This piece is the shank end of a prosthetic ankle, 400 a year, worn in rain and sweat.

Datum: ankle axis, mid-width, shank upright; x forward, z up.

- Ankle: two flanged bushes, 18 outside and 12 long, flanges 24 by 1, between cheeks 38.2 apart.
- Link pin 12, shouldered, at (−53, 37). The link's eye is 24.6 wide over its flanges, radius 10.5; it pulls down with 4.1 kN, 5.1 at the stop.
- Steel adapter on top: base 39 across at z = 53.5, x = 0; spigot 22 across, 7 long, root radius 4. An M10 screw from below at x = −3 pulls 25 kN. It passes on 176 N m. A dowel 3 across squares it, at x = 2 and 7.5 left of the middle, and sits 5 deep in this piece.
- Stops: the foot's ledges stand 13 from the axis, 22.5 to 26 below it, in a frame leaning 7° forward. They end the travel at 22° forward and 17° back. Their pocket's corners have 4.2 radius.
- A sensor lead passes up through the middle.
- A cover hangs on four 2.2 screws near the top, at x = −39 and −29, 20.5 to each side of the middle; an electronics case hangs on two, at x = 13.5, 19.7 to each side.
- An encoder magnet, 4 across and 6 long, sits in the left plate at (−1, −14.5). An angle chip on the foot reads it.

Two upright plates under a deck suit these loads: the bushes sit far apart, and the lead and the M10 screw have the space between. It is of 7075-T7351, milled and anodised. The stronger T6 will not do: in sweat it can crack under a lasting stress of some 50 MPa across its grain, and the ankle bushes, pressed in with 0.045 mm, leave about 80 in the hub round them. T7351 resists such cracks and yields some 15 % sooner, which the plates can spare. The plates' outline comes first with the middle left solid, the slot last, so that the work stays stiff.

The plates are 8.8 mm thick and thin to 5.6 mm at the link. Below the hub they taper into a tang whose flanks lean 19.5° each way, half of the 39° of travel, so each lies flat on its ledge. Its tip is thinned to 29.4 mm across to clear the pocket's corners.

Under the spigot 13.7 mm of metal takes the screw. The adapter's seat is relieved by 0.3 mm in two bands, to leave three pads, and three pads cannot rock. The bands alone would leave a neck 1 mm wide between the front two, at x = 15 to 16, so the relief is carried through it, 8 mm wide. A 4 mm chamfer at the spigot's mouth clears its root radius. A 5 mm flange carries the cover and the case.

The model, in FreeCAD:

```python
"""Leg structure, of aluminium 7075-T7351. Here z is the height above the floor, so the ankle axis lies at z = 88. The pyramid is the steel adapter on top."""

import math
import FreeCAD as App
import Part
from FreeCAD import Vector

ANKLE_Z = 88
TOE_UP, TOE_DOWN = 22, 17  # 39 degrees in all
SEAT_TILT = 7  # the frame of the foot's ledges leans forward
UPPER_PIN = (-53, 125)  # x, z
CLEAR = {2: 2.4, 4: 4.5, 5: 5.5, 6: 6.6, 10: 10.5}
ANKLE_BUSH = (16, 18, 12, 24)
LINK_BUSH = (12, 14, 12, 20)
BUSH_FLANGE = 1
BUSH_LEAD = 1
END_PLAY = 0.1
LEAD = 0.4
DOME_D = 39
RIM_L = 3
SPIGOT_D = 22
SPIGOT_ROOT = 4
PYRAMID_SCREW = (-3, 0)
DOWEL_D = 3
DOWEL_L = 8
DOWEL_AT = (2, 7.5)
DOWEL_OUT = 3
LINK_EYE_W = 22.6
PIN_STEP = 2
FORK_IN, FORK_OUT = 9.2, 18
EAR_IN = LINK_EYE_W / 2 + BUSH_FLANGE + END_PLAY
HUB_R, TANG_L, ARM_R, ARM_CHIN, POST_X, POST_ROOT = 13, 26, 10, (-51, 123.5), 6, 3.2
TANG_STEP_Z, TANG_TIP_OUT = 64, 14.7  # the tip is thinned to clear the round corners of the pocket in which it stops
POST_FRONT, POST_REAR = (POST_X + 6, 104, -6), (-29, 91, -16)
BRIDGE_Z, FLANGE_Z, ARM_TOP_X, HEAD_ROOM_X, HEAD_ROOM_R = 132, 137, -52, -37, 8.5
TAIL_HOLLOW_X, ARM_WINDOW = -23, [(-31, 119, 3.5), (-20, 116, 3.5), (-20, 124.5, 3.5)]  # circles x, z, r
FLANGE_REAR, FLANGE_NOSE, FLANGE_HALF, FLANGE_NOSE_R = -42, 23.5, 23.5, 12
SPIGOT_MOUTH, SPIGOT_FLOOR, SPIGOT_CORNER = SPIGOT_ROOT, 134.2, 1  # the mouth's chamfer clears the spigot's root; the bore is filled with barrier paste
SEAT_RELIEFS, SEAT_RELIEF, RIM_GAP = [(-12, 8, 50), (8, 16, 8), (16, 25, 50)], 0.3, 1  # from x to x, and width: they leave the pyramid a pad at the rear and two at the front
SCREW_SEAT_Z, SCREW_SEAT_REAR = 120.5, -14  # a block between the plates takes the pyramid's screw
MAGNET, MAGNET_AT, MAGNET_FLOOR = (4, 6), (-1, ANKLE_Z - 14.5), FORK_IN + 1  # in the left tang; it swings past the angle chip
COVER_SCREWS, COVER_HOLE = [(x, y) for x in (-39, -29) for y in (-20.5, 20.5)], 2.5  # behind the cheeks, where a driver reaches them on the built foot
DECK_Z, DECK_REAR, DECK_HALF, DECK_R = 144.5, -48, 11.8, 20.3
RAIL_W, RAIL_H, RAIL_EDGE, RAIL_END = 2, 1.5, 1, -20
PYRAMID_SEAT_Z = DECK_Z - RIM_L
TAIL_ROOT, SEAT_BLEND = 1, 30  # the deck's tail stands on a round root, and under the cover the pyramid's seat runs out into it on a long blend
CASE_SCREWS = [(13.5, -19.7), (13.5, 19.7)]


def belt(circles):
    """The outline that a belt takes round circles (x, y, r), anticlockwise; r < 0 bends it the other way, 0 is a corner."""
    following = [*circles[1:], circles[0]]
    runs = []
    for (ax, ay, ar), (bx, by, br) in zip(circles, following):
        heading = math.atan2(by - ay, bx - ax) + math.asin((ar - br) / math.hypot(bx - ax, by - ay))
        right = Vector(math.sin(heading), -math.cos(heading), 0)
        runs.append((Vector(ax, ay, 0) + right * ar, Vector(bx, by, 0) + right * br, right))
    edges = []
    for (a, b, right), (c, _, next_right), (x, y, r) in zip(runs, [*runs[1:], runs[0]], following):
        edges.append(Part.LineSegment(a, b).toShape())
        if (c - b).Length > 1e-6:
            middle = Vector(x, y, 0) + (right + next_right).normalize() * r
            edges.append(Part.Arc(b, middle, c).toShape())
    return Part.Face(Part.Wire(edges))


def turned(points):
    """A round body through points (diameter, z)."""
    corners = [Vector(0, 0, points[0][1]), *(Vector(d / 2, 0, z) for d, z in points), Vector(0, 0, points[-1][1])]
    profile = Part.Face(Part.makePolygon([*corners, corners[0]]))
    return profile.revolve(Vector(0, 0, 0), Vector(0, 0, 1), 360)


def bore(d, depth, lead=LEAD):
    """A hole down from z = 0, with its lead-in."""
    return turned([(d + 2 * lead, 0), (d, -lead), (d, -depth)])


def pin_bore(d, half):
    """The seat of a pin through two cheeks, from z = half down; the far cheek takes its step."""
    return turned([(d + 2 * LEAD, half), (d, half - LEAD), (d, 0), (d - PIN_STEP, 0), (d - PIN_STEP, -half)])


def facing(x, y, z, way):
    """A place whose z points along y (way = 1) or against it (-1)."""
    return App.Placement(Vector(x, y, z), App.Rotation(Vector(1, 0, 0), -90 * way)).toMatrix()


def slab(outline, z, height):
    """An outline extruded from z, up or down."""
    return outline.translated(Vector(0, 0, z)).extrude(Vector(0, 0, height))


def across(outline):
    """A side outline (x, z) extruded over the full width of the fork."""
    side = outline.rotated(Vector(0, 0, 0), Vector(1, 0, 0), 90)
    return side.translated(Vector(0, -FORK_OUT, 0)).extrude(Vector(0, 2 * FORK_OUT, 0))


def leg_outline():
    """Side of the leg structure. The flanks of the tang under the hub lie flat on the foot's ledges at the ends of travel."""
    half, slant = math.radians(TOE_UP + TOE_DOWN) / 2, math.radians(SEAT_TILT + (TOE_DOWN - TOE_UP) / 2)
    reach = TANG_L / math.cos(half)
    tang = (-reach * math.sin(slant), ANKLE_Z - reach * math.cos(slant), HUB_R - reach * math.sin(half))
    hub, root = (0, ANKLE_Z, HUB_R), POST_X + POST_ROOT
    return belt([tang, hub, POST_FRONT, (root, BRIDGE_Z - POST_ROOT, -POST_ROOT), (root + 1, BRIDGE_Z, 0), (root + 1, FLANGE_Z, 0),
                 (ARM_TOP_X, FLANGE_Z - 4, 4), (*UPPER_PIN, ARM_R), (*ARM_CHIN, ARM_R), POST_REAR, hub])


def flange_outline():
    rear, nose = (FLANGE_REAR + 3, FLANGE_HALF - 3), (FLANGE_NOSE - FLANGE_NOSE_R, FLANGE_HALF - FLANGE_NOSE_R)
    return belt([(rear[0], -rear[1], 3), (nose[0], -nose[1], FLANGE_NOSE_R), (*nose, FLANGE_NOSE_R), (*rear, 3)])


def strip_outline(rear, half, r, blend, way):
    """A strip from the rear that blends into a disc of radius r (way = 1) or stops at its rim (-1)."""
    y = half + way * blend
    x = -math.sqrt((r + blend) ** 2 - y ** 2)
    centre = Vector(x, y, 0)
    on_side, on_disc = Vector(x, half, 0), centre * (r / (r + blend))
    middle = centre + (on_side + on_disc - centre * 2).normalize() * blend
    corner = Vector(rear, half, 0)

    def opposite(p):
        return Vector(p.x, -p.y, 0)

    return Part.Face(Part.Wire([
        Part.LineSegment(opposite(corner), opposite(on_side)).toShape(),
        Part.Arc(opposite(on_side), opposite(middle), opposite(on_disc)).toShape(),
        Part.Arc(opposite(on_disc), Vector(way * r, 0, 0), on_disc).toShape(),
        Part.Arc(on_disc, middle, on_side).toShape(),
        Part.LineSegment(on_side, corner).toShape(),
        Part.LineSegment(corner, opposite(corner)).toShape(),
    ]))


def deck_outline(gap=0.0, rear=DECK_REAR):
    return strip_outline(rear, DECK_HALF + gap, DECK_R + gap, SEAT_BLEND - gap, 1)


def tail_outline():
    """The deck behind the pyramid's rim."""
    return strip_outline(DECK_REAR, DECK_HALF, DOME_D / 2 + RIM_GAP, 0.5, -1)


def deck_body():
    """The pyramid's seat and the tail that rises behind it: rounded at the tail's root, then trimmed to the seat's outline."""
    seat = slab(deck_outline(2 * TAIL_ROOT, DECK_REAR - 2 * TAIL_ROOT), FLANGE_Z, PYRAMID_SEAT_Z - FLANGE_Z)
    deck = seat.fuse(slab(tail_outline(), PYRAMID_SEAT_Z, RIM_L)).removeSplitter()
    root = [e for e in deck.Edges
            if all(abs(v.Z - PYRAMID_SEAT_Z) < 1e-5 and abs(v.Y) < DECK_HALF + TAIL_ROOT for v in e.Vertexes)]
    deck = deck.makeFillet(TAIL_ROOT, root)
    return deck.common(slab(deck_outline(), FLANGE_Z, DECK_Z - FLANGE_Z)).removeSplitter()


def slot_outline(end, half=EAR_IN):
    """Room between the arms, open to the rear."""
    r = HEAD_ROOM_R
    return belt([(-80, -half, 0), (end - r, r - half, r), (end - r, half - r, r), (-80, half, 0)])


leg = across(leg_outline())
leg = leg.fuse(slab(flange_outline(), BRIDGE_Z, FLANGE_Z - BRIDGE_Z)).removeSplitter()
leg = leg.fuse(deck_body()).removeSplitter()
for start, end, wide in SEAT_RELIEFS:
    leg = leg.cut(Part.makeBox(end - start, wide, SEAT_RELIEF, Vector(start, -wide / 2, PYRAMID_SEAT_Z - SEAT_RELIEF)))

rail = Part.makeBox(RAIL_END - DECK_REAR, RAIL_W, RAIL_H, Vector(DECK_REAR, DECK_HALF - RAIL_W, DECK_Z))
rail_edge = Vector((DECK_REAR + RAIL_END) / 2, DECK_HALF - RAIL_W, DECK_Z + RAIL_H)
rail = rail.makeFillet(RAIL_EDGE, [e for e in rail.Edges if (e.CenterOfMass - rail_edge).Length < 1e-5])
leg = leg.multiFuse([rail, rail.mirror(Vector(0, 0, 0), Vector(0, 1, 0))]).removeSplitter()

leg = leg.cut(Part.makeBox(200, 2 * FORK_IN, 100, Vector(-100, -FORK_IN, SCREW_SEAT_Z - 100)))
leg = leg.cut(slab(slot_outline(SCREW_SEAT_REAR), BRIDGE_Z, -100))
for y in (-TANG_TIP_OUT - 10, TANG_TIP_OUT):
    leg = leg.cut(Part.makeBox(40, 10, 20, Vector(-20, y, TANG_STEP_Z - 20)))
leg = leg.cut(slab(slot_outline(HEAD_ROOM_X), FLANGE_Z, -10))
leg = leg.cut(slab(slot_outline(TAIL_HOLLOW_X, FORK_IN), PYRAMID_SEAT_Z, -12))
leg = leg.cut(across(belt(ARM_WINDOW))).removeSplitter()

for side in (-1, 1):
    leg = leg.cut(bore(ANKLE_BUSH[1], FORK_OUT, BUSH_LEAD).transformed(facing(0, side * FORK_OUT, ANKLE_Z, side)))
leg = leg.cut(pin_bore(LINK_BUSH[0], FORK_OUT).transformed(facing(UPPER_PIN[0], 0, UPPER_PIN[1], -1)))
leg = leg.cut(bore(MAGNET[0] + 0.1, FORK_OUT - MAGNET_FLOOR).transformed(facing(MAGNET_AT[0], FORK_OUT, MAGNET_AT[1], 1)))

spigot_depth = PYRAMID_SEAT_Z - SPIGOT_FLOOR
spigot = bore(SPIGOT_D, spigot_depth, SPIGOT_MOUTH)
floor_edge = [e for e in spigot.Edges if isinstance(e.Curve, Part.Circle) and abs(e.CenterOfMass.z + spigot_depth) < 1e-5]
spigot = spigot.makeFillet(SPIGOT_CORNER, floor_edge)
leg = leg.cut(spigot.translated(Vector(0, 0, PYRAMID_SEAT_Z)))

leg = leg.cut(Part.makeCylinder(CLEAR[10] / 2, SPIGOT_FLOOR - SCREW_SEAT_Z, Vector(*PYRAMID_SCREW, SCREW_SEAT_Z)))
leg = leg.cut(Part.makeCylinder(DOWEL_D / 2, DOWEL_L - DOWEL_OUT, Vector(*DOWEL_AT, SPIGOT_FLOOR - (DOWEL_L - DOWEL_OUT))))
for x, y in COVER_SCREWS + CASE_SCREWS:
    leg = leg.cut(Part.makeCylinder(COVER_HOLE / 2, FLANGE_Z - BRIDGE_Z, Vector(x, y, BRIDGE_Z)))

result = leg.removeSplitter()
Part.show(result)
```
